Design the bearing housing from which the load of a 200 kg lifting arm hangs and turns. Heights are from its lower mouth.

- Bearings: two tapered rollers, 40 × 68 × 19 mm, back to back, their outer faces at 9 and 116 mm. A lip seal, 50 × 68 × 8 mm, fills the mouth.
- Above: a plate 148 mm across with its face at 112 mm, a centring recess of 84 mm, and four M8 threads on a 126 mm circle.
- The screw heads, 13 mm across, are reached from straight below with a key, through holes in the spindle's hub.
- A brake arm, 50 mm wide and 10 mm thick, joins the outside at 15 to 25 mm, 35° anticlockwise from a screw as seen from above, and brings in 210 N·m.
- Load: 2.2 kN down, and 100 N sideways 0.42 m below the mouth.
- Indoors, greased.

Everything here is round about one axis, so the housing is turned from S355 hollow bar, which also welds well to the brake arm. The bearing seats are bored after that weld, so its distortion doesn't reach them.

The body is 104 mm across. That leaves 18 mm of wall round the 68 mm seats, and 4.5 mm between the body and the screw heads, so a key and the heads pass freely.

The flange is 148 mm across and 20 mm thick, with four 9 mm holes. A pilot 4 mm high and 83.6 mm across centres it in the plate above.

Between the seats the bore narrows to 60 mm, and the two shoulders carry the bearing cups. The seats are 0.05 mm under size for a press fit. The lower one runs on to the mouth, so seal and cup share one bore. Chamfers of 1 mm lead them in.

The model, in CadQuery:

```python
"""Wrist housing, drawn upside down: z = 0 is its lower mouth, and the brief's heights run along -Z."""

import cadquery as cq

CLEAR = {4: 4.5, 5: 5.5, 6: 6.6, 8: 9, 10: 11, 12: 13.5, 16: 18}
PLATE_T = 20
LEAD_IN = 1
PILOT_PLAY = 0.4
WRIST_OUTER, WRIST_WIDTH, WRIST_SHOULDER, WRIST_SEAL_T, WRIST_LENGTH = 68, 19, 60, 8, 116
SEAL_GAP = 1
CUP_FIT = 0.05
WRIST_HOUSING_D, WRIST_FLANGE_D, WRIST_PILOT_D, WRIST_PILOT_H, WRIST_PCD = 104, 148, 84, 4, 126

face = WRIST_PILOT_H - WRIST_LENGTH
seat_d = WRIST_OUTER - CUP_FIT

# Flange, housing barrel and pilot
housing = (
    cq.Workplane("XY", origin=(0, 0, face))
    .circle(WRIST_FLANGE_D / 2)
    .extrude(PLATE_T)
    .faces(">Z")
    .edges()
    .chamfer(LEAD_IN)
    .faces(">Z")
    .workplane()
    .circle(WRIST_HOUSING_D / 2)
    .extrude(-face - PLATE_T)
    .faces("<Z")
    .workplane()
    .circle((WRIST_PILOT_D - PILOT_PLAY) / 2)
    .extrude(WRIST_PILOT_H)
)

# Bearing seats, with the shoulder between them
housing = (
    housing.faces(">Z")
    .workplane()
    .cboreHole(WRIST_SHOULDER, seat_d, WRIST_SEAL_T + SEAL_GAP + WRIST_WIDTH)
    .faces("<Z")
    .workplane()
    .hole(seat_d, WRIST_WIDTH)
)

# Lead-ins at both mouths, inside and out
housing = housing.faces(">Z or <Z").edges().chamfer(LEAD_IN)

# Flange screws
housing = (
    housing.faces(">Z")
    .workplane()
    .polarArray(WRIST_PCD / 2, 0, 360, 4)
    .hole(CLEAR[8])
)

result = housing
```
